A 10 mm round bar with eccentrics clamps a filter header down onto a steel deck, and turns through 112° by hand. This part holds the bar down beside one eccentric, against 350 N upward. Datum is the deck's top, directly under the bar's axis, which runs 51.4 mm above it. The header and its sliding track lie under the bar. They reach 11 mm to the outer side of the axis, and rise to 34.5 mm above the deck when released. On the outer side there is room to 50 mm from the axis. The eccentric's flank is 3 mm from this part's middle plane. Oily air; 960 a year.

The deck under the bar is taken, so the lug has to stand outside the track and reach back over it. A flat plate set across the bar does this with the load in its own plane. It is laser cut from 5 mm S235 and welded to the deck, and leaves 0.5 mm to the eccentric.

The foot runs from 13 to 42 mm outside the axis, 2 mm clear of the track. The arm's underside is at 40 mm, 5.5 mm above the raised header. The hole is 10.5 mm, free enough for a painted part on a hand-turned bar.

Bending at the foot is 350 x 27.5 = 9,600 N·mm on 5 x 29² / 6 = 701 mm³, or 14 MPa. Above the hole, where the bar pushes, 11 mm of plate remains. The upper corners are rounded for hands.

The part in build123d (millimetres):

```python
"""Lock lug. Stands on the deck and reaches over track and header; x runs outward from the lock bar, y up from the deck."""

from math import cos, radians
from build123d import *

CORNER_R = 3
DECK_Z = 790  # top of the filter deck under the bags
FILTER = 594
FILTER_PLAY = 3
HEADER_H = 22
HEADER_GASKET_T = 10
HEADER_SQUEEZE = 4
HEADER_Z = DECK_Z + HEADER_GASKET_T - HEADER_SQUEEZE
TRACK_T = 3
TRACK_Y = FILTER / 2 + FILTER_PLAY
CRADLE_LIFT = 6.5
LOCK_Y = 292
CAM_D = 32
CAM_THROW = 7.5
LUG_T = 5
LUG_H = 68
LUG_IN = 14
LUG_OUT = 42
LUG_BEVEL = 20
LUG_HOLE = 10.5
LUG_RELIEF = 2
LUG_R = 5
LUG_CLEAR = CRADLE_LIFT + 5.5
CAM_PAST = 8
LOCK_Z = HEADER_Z + HEADER_H + CAM_D / 2 + CAM_THROW * cos(radians(CAM_PAST))
CUT = Mode.SUBTRACT


def outline(plane, corners):
    """A face through corners (u, v) or (u, v, radius)."""
    with BuildSketch(plane) as sketch:
        Polygon(*[c[:2] for c in corners], align=None)
        for u, v, radius in (c for c in corners if len(c) == 3):
            fillet(sketch.vertices().sort_by_distance((u, v, 0))[0], radius)
    return sketch.sketch


def circles(plane, places, d):
    with BuildSketch(plane) as sketch:
        with Locations(*places):
            Circle(d / 2)
    return sketch.sketch


def drill(plane, places, d, reach=10):
    """Round holes through all that lies within reach of the plane."""
    extrude(circles(plane, places, d), reach, both=True, mode=CUT)


foot, axis, under = TRACK_Y + TRACK_T + LUG_RELIEF - LOCK_Y, LOCK_Z - DECK_Z, HEADER_Z + HEADER_H + LUG_CLEAR - DECK_Z
corners = [(foot, 0), (LUG_OUT, 0), (LUG_OUT, LUG_H - LUG_BEVEL, LUG_R), (LUG_OUT - LUG_BEVEL, LUG_H, LUG_R),
           (-LUG_IN, LUG_H, LUG_R), (-LUG_IN, under, CORNER_R), (foot, under, CORNER_R)]
with BuildPart() as piece:
    extrude(outline(Plane.XY, corners), LUG_T / 2, both=True)
    drill(Plane.XY, [(0, axis)], LUG_HOLE)

result = piece.part
```
